Each end of a sanding head rolls on a 75 mm wheel whose height is set now and then with a spanner. This piece carries the wheel.

- It lies flat on an aluminium end plate and is held by two M6 bolts, 23 mm apart, one above the other.
- At the lowest setting the wheel's axis is 87 mm below the lower bolt. It must move up by at least 20 mm, without steps.
- An M8 screw holds the wheel's axle, square to the plate. The wheel's middle runs 29 mm from the plate. The screw's head, 13 mm across, lies on the plate's side of the arm; at the lowest setting its top is 20 mm below the plate's edge.
- Load: 104 N upward at the wheel, and up to 73 N sideways at the ground when the head is turned.
- Surroundings: grit, dust and rain.

Make 60 a year, two for each head; left and right should be the same.

A flat bar with one long slot gives stepless height and fits either side. It is laser-cut from 6 mm S355 and painted.

Sideways drag sets the thickness. 73 N at the ground acts 124 mm below the lower bolt: 9 N m. The 104 N at the wheel, 26 mm off the arm's middle, can add 2.7 N m. Beside the slot 21.4 mm of width remain, 128 mm³ at 6 mm thick, so the stress is about 92 MPa, a quarter of the steel's yield.

The arm is 28 mm wide and rounded about the 9 mm axle hole. The slot is 6.6 mm wide and runs from 34 to 113 mm above the wheel's axis. Its top end rests on the upper bolt at the lowest setting, so the arm can't drop out. It is long enough for 50 mm of travel, but the axle screw's head meets the plate's edge after 20, which is just what is asked for.

Only clamping stops the arm from sliding up. Two M6 bolts at 5 kN each and a friction of 0.15 hold 1,500 N against about 100.

The part in FreeCAD (millimetres):

```python
"""Wheel arm. Origin on the wheel's axis, in the face that lies on the end plate; y runs up toward the bolts, z away from the plate."""

import FreeCAD as App
import Part
from FreeCAD import Vector

WHEEL_Z = -79
ARM_W = 28
ARM_T = 6
ARM_TOP = 50
ARM_BOLTS = (31, 8)
ARM_SLOT = 50
THREAD = {3: (0.5, 2.5, 3.4), 4: (0.7, 3.3, 4.5), 5: (0.8, 4.2, 5.5), 6: (1, 5, 6.6), 8: (1.25, 6.8, 9)}
CLEAR = {d: sizes[2] for d, sizes in THREAD.items()}

top, bottom = ARM_BOLTS[0] - WHEEL_Z, ARM_BOLTS[1] - ARM_SLOT - WHEEL_Z

# Outline, round about the wheel's axis
r = ARM_W / 2
end = ARM_TOP - WHEEL_Z
outline = Part.Wire([
    Part.Arc(Vector(-r, 0, 0), Vector(0, -r, 0), Vector(r, 0, 0)).toShape(),
    Part.LineSegment(Vector(r, 0, 0), Vector(r, end, 0)).toShape(),
    Part.LineSegment(Vector(r, end, 0), Vector(-r, end, 0)).toShape(),
    Part.LineSegment(Vector(-r, end, 0), Vector(-r, 0, 0)).toShape(),
])
arm = Part.Face(outline).extrude(Vector(0, 0, ARM_T))
corners = [e for e in arm.Edges
           if abs(e.CenterOfMass.y - end) < 0.01 and abs(e.CenterOfMass.z - ARM_T / 2) < 0.01]
arm = arm.makeFillet(4, corners)

# Slot for the bolts, 3 mm longer than their travel at each end
s = CLEAR[6] / 2
low, high = bottom - 3, top + 3
slot = Part.Wire([
    Part.Arc(Vector(-s, low + s, 0), Vector(0, low, 0), Vector(s, low + s, 0)).toShape(),
    Part.LineSegment(Vector(s, low + s, 0), Vector(s, high - s, 0)).toShape(),
    Part.Arc(Vector(s, high - s, 0), Vector(0, high, 0), Vector(-s, high - s, 0)).toShape(),
    Part.LineSegment(Vector(-s, high - s, 0), Vector(-s, low + s, 0)).toShape(),
])
arm = arm.cut(Part.Face(slot).extrude(Vector(0, 0, ARM_T)))
arm = arm.cut(Part.makeCylinder(CLEAR[8] / 2, ARM_T))

result = arm
Part.show(result)
```
